Each drone has two booms with a lift motor hanging near each end. A tube inside carries all the thrust; you design the left half of the fairing round it. Two an aircraft, 300 a year.

x is aft from the aircraft's nose, z from the ground, y from the boom's centre plane. The tube is 30 across. It lies level at z 273 between x 525 and 855, then drops 3.6° toward its ends at x 192 and 1188.

The motors, 68 across, hang at x 128 and 1252. They come out downward with a plate that reaches 62 mm from the motor's axis toward the middle of the boom. They need some air from above. Blades turn underneath, so stay above z 215.

The wing rests over the boom from x 594 to 909. Lugs, 12 x 10, stick out sideways at x 655 and 832, z 273. They belong to two saddles, rings 35 across round the tube. A plate with a motor's controller is screwed to their ends, 22.5 from the centre plane, so stay inside that. Motor leads pass through the side at x 686 and 801, z 275.

With the tube taking the thrust, the fairing only has to be smooth, light and cheap. Polycarbonate sheet, 1.0 mm thick and formed over a plug, is enough. The half is open along the centre plane, so it lifts straight off.

It is slim along the tube, with about 1 mm of air beside it at the slimmest and about 3.6 mm at the saddles, whose rings take 2.5 mm of it, and swells to a pod 88 mm across both halves at each motor. Under each pod an arch is cut out: 70 mm toward the middle, 41 mm toward the end and 15 mm high. Motor and plate drop through it, and water drains the same way. Two 4 mm holes in the top of each half pod let air in.

The top is cut to the wing's underside with a 1.9 mm gap, so the wing seats on the metal fittings and not on the skin. The lugs' slots are 15 x 16 mm, clear by 1.5 mm and 3 mm a side. The ways for the leads are 27 x 24 mm.

The part in build123d (millimetres):

```python
"""Left boom skin."""

import functools
import math
from bisect import bisect
from build123d import *

BOND = 0.1  # glue line under a skin
OVAL = ((0, 1), (0.68, 1), (1.26, 0.66), (1.26, -0.66), (0.68, -1), (0, -1))  # poles of half a section, in half widths and half heights
FOIL = {1: ((0, 0), (0, 0.05), (0.17, 0.112), (0.44, 0.0952), (0.66, 0.0578), (1, 0)), -1: ((0, 0), (0, -0.028), (0.07, -0.044), (0.2, -0.044), (0.32, -0.0374), (1, 0))}
SKIN = 0.8
WING_ROOT, WING_BREAK, INCIDENCE = (150, 560, 926, 292, 1), (1450, 681, 865, 322.5, 1), 2
TAIL_ROOT, TAIL_BREAK = (40, 1532, 1794, 336, 1), (430, 1682, 1828, 418, 1)
TAIL_MIDDLE = ((-40, *TAIL_ROOT[1:]), (-20, 1526, 1793, 333, 1), (0, 1524, 1792.5, 332, 1), (20, 1526, 1793, 333, 1), TAIL_ROOT)
WING, TAIL = (WING_ROOT, WING_BREAK, INCIDENCE), (TAIL_ROOT, TAIL_BREAK, 0)
BOOM_Y = 511
BOOM_WALL = 1.0
ROTOR_X = 690
ROTOR_REACH = 562
POD = ((654, 241, 236, 3), (649, 249, 229, 13), (630, 259, 222, 28), (600, 267, 218, 39), (562, 271, 217, 44), (520, 272, 222, 38), (480, 273, 231, 26), (435, 275, 238, 19), (370, 278.5, 242.5, 17), (290, 283.5, 247.5, 17))  # from the rotors' centre
BOOM_MIDDLE = ((480, 291, 252, 17.5), (540, 299, 254, 18), (590, 311, 254, 19.5), (660, 318, 253, 21), (740, 318, 253, 21), (820, 309, 253, 20.5), (900, 292, 252, 18))
BOOM = tuple((ROTOR_X - r[0], *r[1:]) for r in POD) + BOOM_MIDDLE + tuple((ROTOR_X + r[0], *r[1:]) for r in POD[::-1])
TUBE_Z = 273
MOTOR_ARCH, POD_HOLE, POD_HOLE_AT = (41, 70, 15), 4, 17  # the opening under a pod: reach beyond and before the motor's axis, height; holes on top that let air in over the motor
BOOM_SCREWS = (655, 832)
SADDLE_THICK = 12
SADDLE_LUG = (22.5, 10)
ESC_X = sum(BOOM_SCREWS) / 2
ESC_WAY = (57.5, 27, 24)


def fair(rows, per):
    """Rows at `per` steps between each two given ones, on a natural spline through them."""
    steps = [math.dist(a[:4], b[:4]) ** 0.7 for a, b in zip(rows, rows[1:])]
    columns = []
    for v in zip(*rows):
        bend, carry = [0.0] * len(v), [0.0] * len(v)
        for i in range(1, len(v) - 1):
            a, b = steps[i - 1], steps[i]
            pivot = 2 * (a + b) - a * carry[i - 1]
            carry[i], bend[i] = b / pivot, (6 * ((v[i + 1] - v[i]) / b - (v[i] - v[i - 1]) / a) - a * bend[i - 1]) / pivot
        for i in range(len(v) - 2, 0, -1):
            bend[i] -= carry[i] * bend[i + 1]
        columns.append([(1 - t) * v[i] + t * v[i + 1] + h * h / 6 * (((1 - t) ** 3 - 1 + t) * bend[i] + (t ** 3 - t) * bend[i + 1]) for i, h in enumerate(steps) for t in (k / per for k in range(per))] + [v[-1]])
    return list(zip(*columns))


def between(rows, x):
    """The row at x, on a straight line between its neighbours or on from the last two."""
    i = min(max(bisect([r[0] for r in rows], x) - 1, 0), len(rows) - 2)
    t = (x - rows[i][0]) / (rows[i + 1][0] - rows[i][0])
    return tuple(a + (b - a) * t for a, b in zip(rows[i], rows[i + 1]))


@functools.cache
def lines(rows, inset=0.0):
    """Close rows (station, upper edge, lower edge, half width) of the surface that lies `inset` inside a body."""
    fine, out = fair(rows, 24), []
    for k, (x, top, bottom, half) in enumerate(fine):
        a, b = fine[max(k - 1, 0)], fine[min(k + 1, len(fine) - 1)]
        slopes = [way * (b[i] - a[i]) / (b[0] - a[0]) for i, way in ((1, 1), (2, -1), (3, 1))]
        lean = math.sin((math.atan(slopes[0]) + math.atan(slopes[1])) / 4 + math.atan(slopes[2]) / 2)
        up, down, side = (inset * min(math.hypot(1, s) - s * lean, 1.5) for s in slopes)
        out.append((x + inset * lean, top - up, bottom + down, half - side))
    return out


def bezier(poles, t):
    n = len(poles) - 1
    return tuple(sum(math.comb(n, i) * t ** i * (1 - t) ** (n - i) * p[k] for i, p in enumerate(poles)) for k in range(len(poles[0])))


def oval(row):
    """Poles of the left half of a section, from the crown to the keel."""
    x, top, bottom, half = row
    return [(x, -u * half, (top + bottom) / 2 + v * (top - bottom) / 2) for u, v in OVAL]


def stretched(poles, lo, hi):
    """The poles of the same curve, run on from lo to hi."""
    out = []
    for k in range(len(poles)):
        points = [Vector(p) for p in poles]
        for t in [hi] * k + [lo] * (len(poles) - 1 - k):
            points = [a + (b - a) * t for a, b in zip(points, points[1:])]
        out.append(points[0])
    return out


def half_loft(sections, past):
    """A solid through half sections. It ends flat on the centre plane, or, as a room to hollow another with, runs on past it."""
    sections = [stretched(s, -0.03, 1.03) if past else s for s in sections]
    solid = Solid.make_loft([Wire([Edge.make_bezier(*s), Edge.make_line(s[-1], s[0])]) for s in sections])
    if past:
        return solid
    middle = solid.faces().sort_by(Axis.Y)[-1]
    return Solid(Shell([f for f in solid.faces() if not f.is_same(middle)] + [Face(middle.outer_wire())])).fix()


@functools.cache
def half_body(rows, inset=0.0, past=False, start=None, end=None):
    """The left half of a streamlined body, whole or from start to end."""
    fine = lines(rows, inset)
    picked = [r for r in fine[::8] if (start is None or r[0] > start + 3) and (end is None or r[0] < end - 8)]
    return half_loft([oval(r) for r in sorted(picked + [between(fine, x) for x in (start, end) if x is not None])], past)


def on_body(rows, x, inset=0.0, z=None, y=None, up=1):
    """The point of a body's left side at x and a height z, or at x and a distance y from the middle, above or below."""
    poles = oval(between(lines(rows, inset), x))
    lo, hi = (0.0, 1.0) if y is None else (0.5 - 0.5 * up, 0.5)
    for _ in range(40):
        p = bezier(poles, t := (lo + hi) / 2)
        lo, hi = (t, hi) if (p[2] > z if y is None else -p[1] < y) else (lo, t)
    return Vector(p)


def foil(station, incidence, up, out=0.0, steep=1.0, swept=1.0):
    """Poles of one side of an aerofoil on the left, nose first, `out` above the inside of the skin. A skin that rises or sweeps is thicker in this section."""
    y, nose, trail, z, share = station
    chord, rise = trail - nose - SKIN * swept, math.tan(math.radians(incidence))
    moves = ((1, 0), (1, 0.8), (0.2, 1.05), (0, 1), (0, 1), (0, 1))
    points = [(nose + SKIN * swept + u * chord - out * a * swept, v * chord * share + up * out * b * steep) for (u, v), (a, b) in zip(FOIL[up], moves)]
    return [Vector(x, -y, z + h + (trail - x) * rise) for x, h in points]


def station_at(panel, y):
    return between(TAIL_MIDDLE if panel is TAIL and abs(y) < TAIL_ROOT[0] else panel[:2], abs(y))


def skin_z(panel, x, y, up, out=0.0):
    """Height of the inside of a skin, or of a surface `out` beyond it, at x and y."""
    poles = [tuple(p) for p in foil(station_at(panel, y), panel[2], up, out)]
    return between([bezier(poles[:5], k / 60)[::2] for k in range(61)] + [poles[5][::2]], x)[1]


def side_prism(sketch, near=-200, far=200):
    """An outline drawn in x and z, run across the aircraft."""
    return Compound([Solid.extrude(Plane.XZ.offset(-near) * face, (0, far - near, 0)) for face in sketch.faces()])


def rounded(corners, radius):
    """A polygon with rounded corners."""
    face = Face(Wire.make_polygon(corners))
    face = face if face.normal_at().Z > 0 else Face(Wire.make_polygon(corners[::-1]))
    return face.fillet_2d(radius, face.vertices()) if radius else face


def slab(width, height, radius, x=0.0, y=0.0):
    return rounded([(x + a * width / 2, y + b * height / 2) for a, b in ((-1, -1), (1, -1), (1, 1), (-1, 1))], radius)


def bore(place, d, depth=12):
    """A round hole both ways from a plane."""
    return Solid.make_cylinder(d / 2, 2 * depth, place.offset(-depth))


PARTING = Plane.XZ.offset(0.9 * BOND)  # leaves the glue line between two halves


def saddle_window(panel, y_at, start, end, gap):
    """From the side: what a wing or the tail takes out of the fairing that it sits on."""
    stations = [start + (end - start) * (k / 14) ** 1.6 for k in range(15)]
    under = [(x, skin_z(panel, max(x, station_at(panel, y_at(x))[1] + 1), y_at(x), -1, SKIN) - gap) for x in stations]
    corners = [under[-1], (end, 400), (start - 3.5, 400), (start - 3.5, under[0][1] + 3.5)]
    return Face(Wire([Edge.make_spline(under), *(Edge.make_line(a, b) for a, b in zip(corners, corners[1:])), Edge.make_tangent_arc(corners[-1], (0, -1), under[0])]))


def esc_ways():
    return [slab(*ESC_WAY[1:], 5, ESC_X + end * ESC_WAY[0], TUBE_Z + 2) for end in (-1, 1)]


def boom_windows():
    """From the side: the wing's seat, the arch under each pod that motor and plate come out through, then the ways for the controllers' leads and for the saddles' lugs."""
    _, nose, trail, _, _ = station_at(WING, BOOM_Y)
    keel, (beyond, before, high) = between(lines(BOOM), ROTOR_X - ROTOR_REACH)[2], MOTOR_ARCH
    corners = ((-before, -12), (beyond, -12), (beyond, high * 0.45), (beyond / 2, high), (-before, high))
    arches = [rounded([(ROTOR_X + end * (ROTOR_REACH + x), keel + z) for x, z in corners], 8) for end in (-1, 1)]
    lugs = [slab(SADDLE_THICK + 3, SADDLE_LUG[1] + 6, 3.2, x, TUBE_Z) for x in BOOM_SCREWS]
    return [saddle_window(WING, lambda x: BOOM_Y, nose + 1.5, trail, 1.9), *arches, *esc_ways(), *lugs]


def pod_holes():
    return [Plane(on_body(BOOM, ROTOR_X + end * ROTOR_REACH + way * POD_HOLE_AT, y=POD_HOLE_AT)) for end in (-1, 1) for way in (-1, 1)]


@functools.cache
def make_left_boom_skin():
    with BuildPart() as skin:
        add(half_body(BOOM))
        split(bisect_by=PARTING)
        add(half_body(BOOM, BOOM_WALL, True), mode=Mode.SUBTRACT)
        add([side_prism(face) for face in boom_windows()] + [bore(seat, POD_HOLE, 4) for seat in pod_holes()], mode=Mode.SUBTRACT)
    return skin.part


result = make_left_boom_skin()
```
